A car's suspension strut hangs from a spherical bearing. This part holds the bearing's ball on the damper's stem from above. Heights are from the ball's centre, upward.

- Ball: 20 mm bore with 0.5 mm chamfers, 16 mm wide, end faces flat out to 24 mm diameter.
- A sleeve already fills the ball's bore from below, up to -0.5 mm.
- Stem: 14 mm, threaded M14 x 1.5 from +5 to its end at +31.
- Nut: 17 mm high, with a bearing face 21 mm across.
- The bearing's outer race ends at +6, with a 26.4 mm opening. The stem tilts 8 degrees each way in it.
- Load: 3,300 N of pull along the stem and 1,800 N sideways, besides the nut's clamping.
- Wet surroundings; 800 a year.

The nut can't clamp the ball by itself. Its face is 21 mm across, and the chamfered bore opens to just that, so it would have nothing to bear on. I put a 23.5 mm rim, 3 mm thick, between them. It bears on the ball over about 87 mm², so the pull adds 38 MPa there.

Below the rim a 19.95 mm nose centres the ball on the 14 mm stem, with a 3 mm wall. It is 7.5 mm long and ends at +0.5, 1 mm short of the lower sleeve. If the two met, they would take the clamping force and leave the ball loose.

At 8 degrees the rim's lower corner stays about 0.3 mm above the race. With the nut on, the stack ends at +28, inside the thread. It is turned from 42CrMo4 bar and zinc plated against rust.

CAD program (OpenSCAD, mm):

```openscad
// Upper spacer. z = 0 is the rim's underside, 8 mm above the ball's centre.

$fn = 96;

EDGE = 0.5; // chamfer on turned edges
PLAY = 0.05; // running and slip fits, off the shaft
BALL_BORE = 20;
NECK_D = 23.5;
SPACER_NOSE = 7.5;
UPPER_NECK = 3;
STEM_D = 14;

module upper_spacer() {
    nose_r = (BALL_BORE - PLAY) / 2;
    neck_r = NECK_D / 2;
    stem_r = STEM_D / 2;

    rotate_extrude()
        polygon([
            [stem_r, -SPACER_NOSE],
            [nose_r - EDGE, -SPACER_NOSE],
            [nose_r, -SPACER_NOSE + EDGE],
            [nose_r, 0],
            [neck_r, 0],
            [neck_r, UPPER_NECK - EDGE],
            [neck_r - EDGE, UPPER_NECK],
            [stem_r, UPPER_NECK]
        ]);
}

upper_spacer();
```
